Background: in a tool balancer the spindle holds the inner end of the main spring, and a rope drum turns on it. It stands still in use and turns only when the spring is set. Positions are behind the housing's joint; minus is in front.

Requirements:
- Front bush, 12 mm bore, −9.2 to −1.2 mm. Rear bearing, 12 mm bore, 120 to 128 mm.
- Dial with 84 internal teeth, module 0.5, shift 0.3, from −16.5 to −12.5 mm, centred 18 mm off the axis.
- Spring bushing, 15 mm bore, −1 to 39.3 mm, with a 5 x 5 x 20 key centred at 18 mm.
- Two drum bushes, 15 mm bore, between 39.5 and 99 mm; the drum may not drift back.
- Single-start right-hand worm, module 1.5, pitch diameter 18 mm, at 113 mm, its axis 20.8 mm away.
- Drum and bushing slide on from the front.
- Torque 7.5 N m; 440 N radially at 51 mm.

Everything slides on from the front, so the diameters grow toward the back: pinion 7.3 mm, journal 12, seat 15, shoulder 19, worm wheel 26.4. One turned piece in 42CrMo4 can then carry both gears, with no joint between key and worm wheel. The teeth are hobbed, the part is hardened, and the journals are ground.

The worm's centre distance leaves room for 15 teeth. At 7.5 N m they carry 7,500 / 11.3 = 660 N, which is why I choose a hardening steel. The shaft itself is lightly loaded: with rope and worm pushing the same way, the front bearing takes (440 × 73 + 660 × 11) / 129 = 305 N, and 305 × 56 mm on a 15 mm section gives about 52 MPa.

The shoulder at 99.2 mm stands 0.2 mm behind the rear drum bush. A 2 mm cone at the front of the seat finds the bushes. The 5 mm neck behind the 12-tooth pinion gives the hob its run-out. The keyway is 3 mm deep.

CAD program (FreeCAD, mm):

```python
"""Spindle."""

import math
import FreeCAD as App
import Part
from FreeCAD import Vector

SPINDLE_D, JOURNAL_D, SHOULDER_D, RUN_FIT = 15, 12, 19, 0.04
WHEEL = (1.5, 15, 0.3)
PINION = (0.5, 12, 0.3)
WHEEL_BACKLASH, PINION_BACKLASH = 0.15, 0.05
TIP_Y = -16
PINION_W = 2
NECK_D = 5
JOURNAL_Y = -7.5
SHOULDER_Y = 99.2
TAIL_Y = 127
LEAD_IN = (0.6, 2)  # the cone that finds drum bushes and spring bushing
WORM_Y = 113
WHEEL_W = 12
THRUST_Y = 119.5
KEY_W, KEY_L, KEY_Y, KEY_DEPTH = 5, 20, 18, 3  # DIN 6885 A
WORM_PITCH_D = 18
LEAD_ANGLE = math.degrees(math.atan(WHEEL[0] / WORM_PITCH_D))
ARBOR_Y = -1


def polar(angle, r):
    return Vector(r * math.cos(math.radians(angle)), r * math.sin(math.radians(angle)), 0)


def turned(corners):
    """A solid of revolution about Z from corners (r, z)."""
    points = [Vector(r, 0, z) for r, z in corners]
    face = Part.Face(Part.makePolygon(points + points[:1]))
    return face.revolve(Vector(0, 0, 0), Vector(0, 0, 1), 360)


def gear(module, teeth, shift, backlash, tip=1, root=1.25, helix=0):
    """A 20 degree involute outline with a tooth on +X."""
    pitch_r, pressure = module * teeth / 2 / math.cos(math.radians(helix)), math.radians(20)
    base_r, tip_r, root_r = pitch_r * math.cos(pressure), pitch_r + module * (shift + tip), pitch_r + module * (shift - root)
    thick = module * (math.pi / 2 + 2 * shift * math.tan(pressure)) - backlash
    start_r = max(base_r, root_r)
    mid_r = (start_r + tip_r) / 2

    def flank(tooth, side, r):
        roll = math.acos(min(base_r / r, 1))
        half = thick / 2 / pitch_r + math.tan(pressure) - pressure - math.tan(roll) + roll
        return polar(360 * tooth / teeth + side * math.degrees(half), r)

    tooth = [
        Part.Arc(flank(0, -1, start_r), flank(0, -1, mid_r), flank(0, -1, tip_r)),
        Part.Arc(flank(0, -1, tip_r), polar(0, tip_r), flank(0, 1, tip_r)),
        Part.Arc(flank(0, 1, tip_r), flank(0, 1, mid_r), flank(0, 1, start_r)),
    ]
    if root_r < start_r:
        rise = Part.LineSegment(flank(0, -1, root_r), flank(0, -1, start_r))
        fall = Part.LineSegment(flank(0, 1, start_r), flank(0, 1, root_r))
        tooth = [rise] + tooth + [fall]
    tooth.append(Part.Arc(flank(0, 1, root_r), polar(180 / teeth, root_r), flank(1, -1, root_r)))
    return Part.Wire([curve.toShape().rotated(Vector(0, 0, 0), Vector(0, 0, 1), 360 * k / teeth)
                      for k in range(teeth) for curve in tooth])


def spindle_outline(stock=0):
    """The turned blank, from the pinion back; stock is left on the journals for grinding."""
    journal, seat = (JOURNAL_D - RUN_FIT) / 2 + stock, (SPINDLE_D - RUN_FIT) / 2 + stock
    pinion, wheel = (m * (z / 2 + 1 + x) for m, z, x in (PINION, WHEEL))
    front, back = WORM_Y - WHEEL_W / 2, WORM_Y + WHEEL_W / 2
    return [(0, TIP_Y), (pinion, TIP_Y), (pinion, TIP_Y + PINION_W), (NECK_D / 2, TIP_Y + PINION_W), (NECK_D / 2, JOURNAL_Y),
            (journal - 1 - stock, JOURNAL_Y), (journal, JOURNAL_Y + 0.8 + stock), (journal, ARBOR_Y),
            (seat - LEAD_IN[0] - stock, ARBOR_Y), (seat, ARBOR_Y + LEAD_IN[1] * (1 + stock / LEAD_IN[0])), (seat, SHOULDER_Y),
            (SHOULDER_D / 2, SHOULDER_Y), (SHOULDER_D / 2, front), (wheel, front), (wheel, back), (SHOULDER_D / 2, back),
            (SHOULDER_D / 2, THRUST_Y), (journal, THRUST_Y), (journal, TAIL_Y - 0.5 - stock), (journal - 0.5 - stock, TAIL_Y), (0, TAIL_Y)]


def twisted(profile, height, angle):
    """A solid from a closed wire on XY, turning by angle as it rises along Z."""
    spine = Part.Wire([Part.makeLine(Vector(0, 0, 0), Vector(0, 0, height))])
    pipe = Part.BRepOffsetAPI.MakePipeShell(spine)
    pipe.setAuxiliarySpine(Part.makeHelix(360 / angle * height, height, 1), True, 0)
    pipe.add(profile)
    pipe.build()
    pipe.makeSolid()
    return pipe.shape()


spindle = turned(spindle_outline())

twist = math.degrees(WHEEL_W * math.sin(math.radians(LEAD_ANGLE)) / (WHEEL[0] * WHEEL[1] / 2))
wheel = twisted(gear(*WHEEL, WHEEL_BACKLASH, tip=1.1, helix=LEAD_ANGLE), WHEEL_W, twist)
gaps = Part.makeCylinder(15, WHEEL_W).cut(wheel)
gaps.Placement = App.Placement(Vector(0, 0, WORM_Y - WHEEL_W / 2), App.Rotation(Vector(0, 0, 1), -twist / 2))
spindle = spindle.cut(gaps)

pinion = Part.Face(gear(*PINION, PINION_BACKLASH, tip=1.1)).extrude(Vector(0, 0, PINION_W))
gaps = Part.makeCylinder(5, PINION_W).cut(pinion)
spindle = spindle.cut(gaps.translated(Vector(0, 0, TIP_Y)))

floor, r = KEY_DEPTH - SPINDLE_D / 2, KEY_W / 2
low, high = KEY_Y - KEY_L / 2 + r, KEY_Y + KEY_L / 2 - r
slot = Part.Wire([
    Part.LineSegment(Vector(floor, -r, low), Vector(floor, -r, high)).toShape(),
    Part.Arc(Vector(floor, -r, high), Vector(floor, 0, high + r), Vector(floor, r, high)).toShape(),
    Part.LineSegment(Vector(floor, r, high), Vector(floor, r, low)).toShape(),
    Part.Arc(Vector(floor, r, low), Vector(floor, 0, low - r), Vector(floor, -r, low)).toShape(),
])
spindle = spindle.cut(Part.Face(slot).extrude(Vector(-KEY_W, 0, 0)))

result = spindle
Part.show(result)
```
